Please design the seal between a robot joint's housing and its cap. Both are 150 mm cylinders about the joint's axis, and they meet on a flat plane that is tilted by 13° from square. Take the point where the axis crosses that plane as datum.

The housing's rim is 3.5 mm wide, measured inward from the outside. The cap is moulded plastic with a lip about 2.6 mm wide. Three M3 screws pull it down on fixed posts, which leaves a gap of 2.1 mm all round, measured along the joint's axis. The screws are far apart, so the seal must not need much force.

It keeps out dust and splashing water (IP54), and has to stay in place when the cap is taken off for service. Yearly need: 3,000.

A cylinder cut at a slant gives an ellipse, so the gasket is a flat elliptical ring, 153.1 x 149.2 mm outside. The longer axis is the shorter one divided by cos 13°. As it is flat, a steel-rule die cuts it from sheet in one stroke.

Closed-cell foam suits a plastic cap on three screws: it seals with little force, where solid rubber would bow the lip between them. The sheet is 3 mm thick. Square to the faces the gap is 2.1 x cos 13° = 2.05 mm, so the foam is squeezed by about a third, which leaves some for uneven faces.

The band is 3.2 mm wide and starts on average 0.4 mm inside the housing's outer edge, so it doesn't stand out of the joint. That covers nearly the whole 3.5 mm rim. An adhesive back holds it on the housing when the cap comes off.

The part in FreeCAD (millimetres):

```python
"""Large gasket, not yet squeezed. z = 0 lies on the housing's rim. The origin is the ring's own centre, which sits 0.4 mm from the datum, along the longer axis toward the rim's highest point."""

import math
import FreeCAD as App
import Part
from FreeCAD import Vector

GASKET = 3
GASKET_WIDTH = 3.2
GASKET_INSET = 0.4

d = 150
slant = 13


def elliptic_cylinder(major, minor, height):
    edge = Part.Ellipse(Vector(0, 0, 0), major, minor).toShape()
    return Part.Face(Part.Wire([edge])).extrude(Vector(0, 0, height))


r, stretch = d / 2 - GASKET_INSET, 1 / math.cos(math.radians(slant))
outer = elliptic_cylinder(r * stretch, r, GASKET)
inner = elliptic_cylinder((r - GASKET_WIDTH) * stretch, r - GASKET_WIDTH, GASKET)
gasket = outer.cut(inner)

result = gasket
Part.show(result)
```
